Component reels turn on this part at the end of a feeder's steel arm. The reels have a 13 mm bore (12.8 to 13.5 mm under EIA-481) with key slots reaching about 20.2 mm across, weigh up to 0.6 kg and are up to 14.4 mm wide.

The arm is 1.5 mm thick here, with a 6.00 mm hole countersunk at the back by 0.6 mm. In front, the hole lies in the middle of a channel, flat over 21.3 mm at its floor and 27 mm wide at its top, between raised sides 1.5 mm high that the reel must not touch. Nothing may project behind the arm, and the next feeder's slot begins 14.3 mm in front of the channel's floor. An operator pushes reels on and off by hand, and may press sideways with 50 N. 4,000 arms are built a year.

The reel needs a smooth spindle and a shoulder that keeps it off the arm. I turn both in one piece from 304 stainless, which reels can rub on without wearing off a coating.

The spindle is 12.6 mm across, so a 13 mm bore turns freely with 0.4 mm of play. The smallest bores, of 12.8 mm, set its size: on a 12.8 mm spindle they would have no play and might bind, and on this one they have 0.2 mm. The collar is 21 mm across, wide enough to cover the hub's key slots, and fits in the channel. It is 1.7 mm thick, which holds the reel 0.2 mm clear of the arm's raised sides.

The tip ends 14.0 mm from the arm, inside the slot, with 12.3 mm of spindle beyond the collar; a reel 14.4 mm wide overhangs it by about 2 mm. It tapers at the end, so that a reel finds it easily.

A reel 14.4 mm wide ends 16.1 mm from the arm, 1.8 mm inside the next feeder's slot. No change to the spindle cures that, as the reel alone is wider than the 14.3 mm there is. Reels up to 12.4 mm wide stay within the slot; for a wider one, the next feeder's arm must be swung out of its way or that slot left empty.

A 6 mm spigot passes through the arm and is riveted into the countersink, flush with the back. A full reel bends it with about 6 N x 9 mm, under 3 MPa; the collar spreads sideways pushes onto the arm.

CAD program (CadQuery, mm):

```python
"""Reel arbor."""

import cadquery as cq


FULL_WIDTH = 15.7
NECK = 3
ARM_GAP = 0.2
ARM_T = 1.5
EMBOSS = 1.5
ARM_W = NECK + ARM_GAP
ARM_FACE, ARM_TOP = ARM_W + ARM_T, ARM_W + ARM_T + EMBOSS
ARM_DROP = 3
FOOT_FACE = ARM_FACE - ARM_DROP
ARBOR_D = 12.6  # leaves 0.2 of play in the smallest reel bore, 12.8
ARBOR_COLLAR_D = 21
REEL_W = ARM_TOP - ARM_DROP + 0.2
ARBOR_SPIGOT_D = 6
FLARE = 0.6


def turning(section):
    """A section of (radius, z) corners revolved about z."""
    return cq.Workplane("XZ").polyline(section).close().revolve(360, (0, 0), (0, 1))


def spigot(d):
    """The section of a spigot as it is riveted into the arm, whose face is z = 0."""
    return [(0, -ARM_T), (d / 2 + FLARE, -ARM_T), (d / 2, FLARE - ARM_T), (d / 2, 0)]


r, collar, seat, tip = ARBOR_D / 2, ARBOR_COLLAR_D / 2, REEL_W - FOOT_FACE, FULL_WIDTH - FOOT_FACE

result = turning([*spigot(ARBOR_SPIGOT_D), (collar, 0), (collar, seat), (r, seat), (r, tip - 1.2), (r - 2, tip), (0, tip)])
```
